This is the fixed plate of a small linear stage, 500 a year, for room air. Axes: x across, y along the travel, z up from the bench, origin central. Sides lie at ±32.5.

- Bench: four M6 cap screws at (±25, ±25), from above.
- Two steel rails, 60 × 5.5 × 6 high: seats at z 8.6, backs at x ±9. M1.6 screws at x ±10.7, y ±8.5 and ±22.5, 2.5 deep.
- Moving table above: underside at z 9.9 within x ±9, 9.4 outside. It carries 30 N.
- Return spring, 4.4 diameter, along x 0 at z 7.45. Its M2 post stands on z 5 at y −30.5 and takes 13 N.
- M3 side screws: left at y ±11, z 4.25; right at y ±17, z 3.5.
- A 1.5 mm hex key must pass up at x −19.3, y ±15.5.

Keep it light.

The rails decide accuracy, so both seats must be parallel and level. I mill the plate from 6061-T6, which keeps it light, and cut both seats in one set-up.

The body is 9 mm thick. A seat at 8.6 mm would leave only a 0.4 mm shoulder behind each rail, so the land between them stands 0.5 mm higher and gives 0.9 mm. It still clears the table by 0.4 mm.

The spring lies in a channel 7 mm wide that runs out at both ends, so a cutter passes straight through. Its floor at 5 mm leaves 0.25 mm under the coils.

Counterbores of 11 × 6.2 mm sink the 6 mm bolt heads below the top and leave a 2.8 mm floor. Two 2.5 mm holes pass the hex key. The side threads are 7 mm deep. The plate is anodised with the threads masked.

CAD program (CadQuery, mm):

```python
"""Base."""

import cadquery as cq

PITCH = {1.6: 0.35, 2: 0.4, 2.5: 0.45, 3: 0.5, 6: 1}  # ISO metric coarse
EDGE = 0.3
SIDE = 65
CORNER_R = 1.5
BASE_H = 9
LAND = 0.5
GRID = 25
BOLT_D, BOLT_SINK_D, BOLT_SINK = 6.6, 11, 6.2  # for M6 cap screws
GUIDE_X, GUIDE_Z, GUIDE_GAP = 15, 12, 1
RAIL_W = 5.5
VEE_Z = 3.4
RAIL_SCREW = 1.6
RAIL_HOLE_X = 1.7
RAIL_HOLES = (-22.5, -8.5, 8.5, 22.5)
RAIL_THREAD = 3.1
KEY_HOLE_D, KEY_HOLES = 2.5, (-15.5, 15.5)  # each reaches two screws of the moving table's own left rail, with the table 7 to either side
INNER_X, OUTER_X = GUIDE_X - GUIDE_GAP / 2 - RAIL_W, GUIDE_X + GUIDE_GAP / 2 + RAIL_W
SEAT_Z = GUIDE_Z - VEE_Z
CHANNEL_W, CHANNEL_Z = 7, 5
BASE_POST_Y = -30.5
STRAP_SCREW_YS = (-17, 17)
STRAP_SCREW_Z = 3.5
SIDE_THREAD = 7
FOOT_HOLES = (-11, 11)
FOOT_HOLE_Z = 4.25


def drill_depth(d, thread):
    return thread + 1.6 * PITCH[d]


def tapped(body, face, points, d, thread):
    """Blind tapped holes with the tap drill's run-out."""
    body = body.copyWorkplane(face).pushPoints(points).hole(d, thread)
    return body.copyWorkplane(face).pushPoints(points).hole(d - PITCH[d], drill_depth(d, thread))


ON_FACE = (True, True, False)
TOP = cq.Workplane("XY", origin=(0, 0, BASE_H))
SEAT = cq.Workplane("XY", origin=(0, 0, SEAT_Z))
LEFT = cq.Workplane("ZY", origin=(-SIDE / 2, 0, 0))
RIGHT = cq.Workplane("YZ", origin=(SIDE / 2, 0, 0))

base = (
    cq.Workplane("XY")
    .box(SIDE, SIDE, BASE_H, centered=ON_FACE)
    .edges("|Z")
    .fillet(CORNER_R)
    .faces("<Z")
    .edges()
    .chamfer(EDGE)
)
base = base.union(TOP.box(2 * INNER_X, SIDE, LAND, centered=ON_FACE))
base = base.cut(
    cq.Workplane("XY", origin=(0, 0, CHANNEL_Z)).box(CHANNEL_W, SIDE, BASE_H, centered=ON_FACE)
)
base = base.cut(
    SEAT.pushPoints([(s * (INNER_X + GUIDE_X) / 2, 0) for s in (-1, 1)])
    .box(GUIDE_X - INNER_X, SIDE, BASE_H, centered=ON_FACE)
)
base = (
    base.copyWorkplane(TOP)
    .rarray(2 * GRID, 2 * GRID, 2, 2)
    .cboreHole(BOLT_D, BOLT_SINK_D, BOLT_SINK)
)
base = tapped(
    base,
    SEAT,
    [(s * (INNER_X + RAIL_HOLE_X), y) for s in (-1, 1) for y in RAIL_HOLES],
    RAIL_SCREW,
    RAIL_THREAD,
)
base = base.copyWorkplane(TOP).pushPoints([(0, BASE_POST_Y)]).hole(2)
base = (
    base.copyWorkplane(TOP)
    .pushPoints([(RAIL_HOLE_X - OUTER_X, y) for y in KEY_HOLES])
    .hole(KEY_HOLE_D)
)
base = tapped(base, LEFT, [(FOOT_HOLE_Z, y) for y in FOOT_HOLES], 3, SIDE_THREAD)
base = tapped(base, RIGHT, [(y, STRAP_SCREW_Z) for y in STRAP_SCREW_YS], 3, SIDE_THREAD)

result = base
```
